Fingers and dirt must be kept out of a wheel's chain drive from above. Take the wheel's axle as the datum: y runs back, z up, and x outward from the drive unit's side plate, which closes the inner side.

The chain runs round the axle at an outside radius of 46.7, and round a sprocket centred at y −93, z −10.5 at 28.5; the sprocket slides forward by up to 5 as the chain wears. The tyre's inner face is at x 22 and turns; its radius is 62.5. Below and behind, a welded pan ends at y 52, z 19.5. In front, a removable guard has its roof's top at z 33 and begins at y −68. Your cover closes the gap between the two.

It bears no load beyond a knock. Two per vehicle make 300 a year.

The cover only has to follow the chain, so it is a strip of 2 mm S235, 20 wide, with two bends and a lipped tab at its front end. It is welded by its edge to the side plate. That width leaves 2 mm to the turning tyre, too little for a finger. But forward of y −49 the strip runs out past the tread, and alone it would leave an opening of about 11 mm between strip, tread and guard, through which a fingertip reaches the chain. So from y −57 to the front end a tab reaches out to x 26, and its lip turns down to z 8, cut 3.5 mm clear of the tread. Strip, tab and lip then leave no more than about 5 mm to the tyre, too little for a fingertip. At the lip's foot the guard's own edge stands 6 mm from the tread, with the chain 10 mm further in.

The lip runs on to y −70, 2 mm inside the guard's outer wall, which is at x 28. Ended at y −66 like the strip, it would be a sharp sliver, half a millimetre wide at its foot. The guard draws off sideways past it. The chain is threaded in behind the lip and closed at the sprocket.

From the pan it rises at 45° from z 21.5 to a flat top at z 51.5, then falls to z 33, level with the guard's roof. The falling part lies nearly parallel to the chain's upper run. A new chain comes no closer than about 3 mm. A chain worn by 2.5% rides higher on its teeth, with the sprocket slid forward by 5, and passes the front end by about 1 mm. A gap of about 0.6 mm remains at the pan, and 2 mm at the guard, so the guard still comes off.

Straight faces make it a laser blank and three strokes on the brake, the lip's first; a curved cover would need rolling and guard no better. The piece is tumbled before welding to take off its sharp edges, and painted with the unit.

The model, in OpenSCAD:

```openscad
// Chain hood. Closes the chain's room above, from the pan to the guard.
// x from the unit's side plate, y back from the axle, z up from the floor; the axle lies at z 62.5.

$fn = 96;

SKIN = 1.5;
WHEEL_D = 125;
AXLE_Z = WHEEL_D / 2;
GUARD_V = [68, 128];
GUARD_ROOF = 94;
PAN_Z = 11;
PAN_WIDE = 20;
PAN_REAR = 52;
PAN_CORNER = 30;
HOOD_Z = 2 * AXLE_Z - PAN_Z;
TRAY = 2;
// the tab keeps fingertips out where the strip runs past the tread
TAB_REAR = -57;
TAB_OUT = 26;
TREAD_GAP = 3.5;
// the lip passes under the guard's roof, and so far behind the edge of its wall
LIP_TOP = GUARD_ROOF - 6;
LIP_FOOT = AXLE_Z + 8;
LIP_LAP = 2;
EPS = 0.01;

way = [
    [PAN_REAR, HOOD_Z - PAN_CORNER],
    [PAN_REAR - PAN_CORNER, HOOD_Z],
    [-12, HOOD_Z],
    [2 - GUARD_V[0], GUARD_ROOF + SKIN]
];
crest = way[2];
end = way[3];
lip_front = -GUARD_V[0] - LIP_LAP;

// Section of a sheet bent along points; the metal lies left of the way.
// All bends turn left, with an inner radius of the sheet's thickness.
module folded(points, thick) {
    last = len(points) - 1;
    steps = $fn / 4;
    left = [for (k = [1 : last])
        let (w = (points[k] - points[k - 1]) / norm(points[k] - points[k - 1]))
        [-w[1], w[0]]];

    function face(depth) = [
        points[0] + left[0] * depth,
        for (k = [1 : last - 1])
            let (
                a = left[k - 1],
                b = left[k],
                centre = points[k] + (a + b) * 2 * thick / (1 + a * b),
                from = atan2(-a[1], -a[0]),
                to = atan2(-b[1], -b[0])
            )
            for (i = [0 : steps])
                let (t = from + (to - from) * i / steps)
                centre + (2 * thick - depth) * [cos(t), sin(t)],
        points[last] + left[last - 1] * depth
    ];

    near = face(0);
    far = face(thick);
    polygon(concat(near, [for (i = [len(far) - 1 : -1 : 0]) far[i]]));
}

// Extrudes a side view, drawn in y and z, along x.
module from_side(width) {
    rotate([90, 0, 90])
        linear_extrude(width)
            children();
}

module tab() {
    intersection() {
        translate([0, end[0], end[1]])
            rotate([atan2(crest[0] - end[0], end[1] - crest[1]), 0, 0])
                linear_extrude(40, center = true)
                    folded([[TAB_OUT, -30], [TAB_OUT, 0], [PAN_WIDE - EPS, 0]], TRAY);

        // its outline from the side, clear of the tread
        from_side(TAB_OUT + EPS)
            difference() {
                polygon([
                    [TAB_REAR, HOOD_Z],
                    [end[0], HOOD_Z],
                    [end[0], LIP_TOP],
                    [lip_front, LIP_TOP],
                    [lip_front, LIP_FOOT],
                    [TAB_REAR, LIP_FOOT]
                ]);
                translate([0, AXLE_Z])
                    circle(WHEEL_D / 2 + TREAD_GAP, $fn = 360);
            }
    }
}

module hood() {
    from_side(PAN_WIDE)
        folded(way, TRAY);
    tab();
}

hood();
```
